- The turning half of a hub: it runs on a fixed upright shaft, carries a long arm below and a crank above. Datum: its lower face, on the shaft's axis.
- Bearings: two 7204, Ø47 x 14 each, back to back, from 2.5 to 30.5 above the datum. Only the outer rings may touch the housing.
- Below: a spacer, Ø75, with a Ø47 pilot that enters 2 and clamps the bearings over a 0.5 shim. Six M6 screws on Ø62, the first at 21°, the angle at which the arm parks. Angles run anticlockwise, seen from above, from the crank's first screw.
- Above: the crank's collar, Ø42, seats 44 above the datum, with four M4 screws on Ø34.5, the first at 0°, and two 3 mm dowels between them, at 45° and 225°, half their 12 mm in each part.
- Shaft above the bearings: Ø26.
- Loads: 66 N m tipping, 210 N downward, 39 N m of torque when the crank hits its stop.
- Up to 60 °C, clean room. 120 a year.

Every seat lies on one axis, so the housing is turned from bar, with the bearing bore and both end faces kept true to each other.

I choose 304 over aluminium for the bearing fit. From 20 to 60 °C an aluminium bore of Ø47 outgrows the steel rings by about 0.02; stainless steel does so by about 0.01. Polished, it needs no coating.

The body is Ø75 x 33, like the spacer. The Ø47 bore ends at a shoulder 30.5 up. Inside Ø40 the shoulder is relieved by 0.5, so the inner ring turns free. The walls are 14 thick and hold six M6 threads, 10 deep.

A neck of Ø42 carries the crank's seat to 44. Its Ø27 bore clears the shaft by 0.5. Round the neck the roof is 2.5 thick. The stop's torque shears it with 39,000 / 21 = 1,860 N over 330 mm², under 6 MPa.

The model, in build123d:

```python
"""Bearing housing."""

import math
from build123d import *

PITCH = {2: 0.4, 3: 0.5, 4: 0.7, 5: 0.8, 6: 1, 8: 1.25}
BLIND = {2: 5, 3: 7, 4: 8, 5: 8.5, 6: 10}  # the usual depth of a blind thread
PARKED = 21
HUB_D, HUB_H, ROOT_H = 75, 33, 33
HOUSING_Z = ROOT_H + HUB_H
HUB_PCD, HUB_PILOT, HUB_BORE = 62, 2, 40
BEARING_D = 47
BEARING_B = 14
SHIM_T = 0.5
BEARING_Z = HOUSING_Z + HUB_PILOT + SHIM_T + BEARING_B  # where their backs meet
NECK_D = 42
NECK_BORE = 27
NECK_PCD = 34.5
NECK_DOWEL = 3
DOWEL_L = 12
CRANK_Z = 110
HIGH = (Align.CENTER, Align.CENTER, Align.MAX)
FLIP = Rot(180, 0, 0)


def under(points, z=0):
    """Places on a face that looks down."""
    return [Pos(x, y, z) * FLIP for x, y in points]


def over(points, z):
    """Places on a face that looks up."""
    return [Pos(x, y, z) for x, y in points]


def circle(d, count, start=0, at=(0, 0)):
    turns = [math.radians(start + 360 * k / count) for k in range(count)]
    return [(at[0] + d / 2 * math.cos(a), at[1] + d / 2 * math.sin(a)) for a in turns]


HOUSING_SCREWS = circle(HUB_PCD, 6, PARKED)
NECK_SCREWS = circle(NECK_PCD, 4)
NECK_DOWELS = circle(NECK_PCD, 2, 45)


def drill(d, depth):
    """A hole at each of the current places."""
    Cylinder(d / 2, depth, align=HIGH, mode=Mode.SUBTRACT)


def tap(d, depth=None):
    """A blind thread, its core hole two pitches deeper."""
    depth = depth or BLIND[d]
    drill(d, depth)
    drill(d - PITCH[d], depth + 2 * PITCH[d])


def ream(d, depth):
    """A blind pin hole, its pilot 1 deeper."""
    drill(d, depth)
    drill(d - 0.2, depth + 1)


def turned(*points, rounded=None):
    """Revolves a half section of (radius, z) about z. rounded: {radius: its corners}."""
    with BuildSketch(Plane.XZ) as half:
        Polygon(*points, align=None)
        for radius, places in (rounded or {}).items():
            fillet(corners(half, *places), radius)
    revolve(half.sketch.faces(), Axis.Z)


def corners(sketch, *points):
    """The sketch's corners nearest to the points."""
    return [sketch.vertices().sort_by_distance((*p, 0))[0] for p in points]


r, neck, bore, seat = HUB_D / 2, NECK_D / 2, NECK_BORE / 2, BEARING_D / 2
shoulder, top = BEARING_Z + BEARING_B - HOUSING_Z, CRANK_Z - HOUSING_Z
with BuildPart() as housing:
    turned((seat, 0.5), (seat + 0.5, 0), (r - 0.5, 0), (r, 0.5), (r, HUB_H - 0.5), (r - 0.5, HUB_H), (neck, HUB_H), (neck, top - 0.3), (neck - 0.3, top),
           (bore, top), (bore, shoulder + 0.5), (HUB_BORE / 2, shoulder + 0.5), (HUB_BORE / 2, shoulder), (seat, shoulder))
    with Locations(*under(HOUSING_SCREWS)):
        tap(6)
    with Locations(*over(NECK_SCREWS, top)):
        tap(4)
    with Locations(*over(NECK_DOWELS, top)):
        ream(NECK_DOWEL, DOWEL_L / 2)

result = housing.part
```
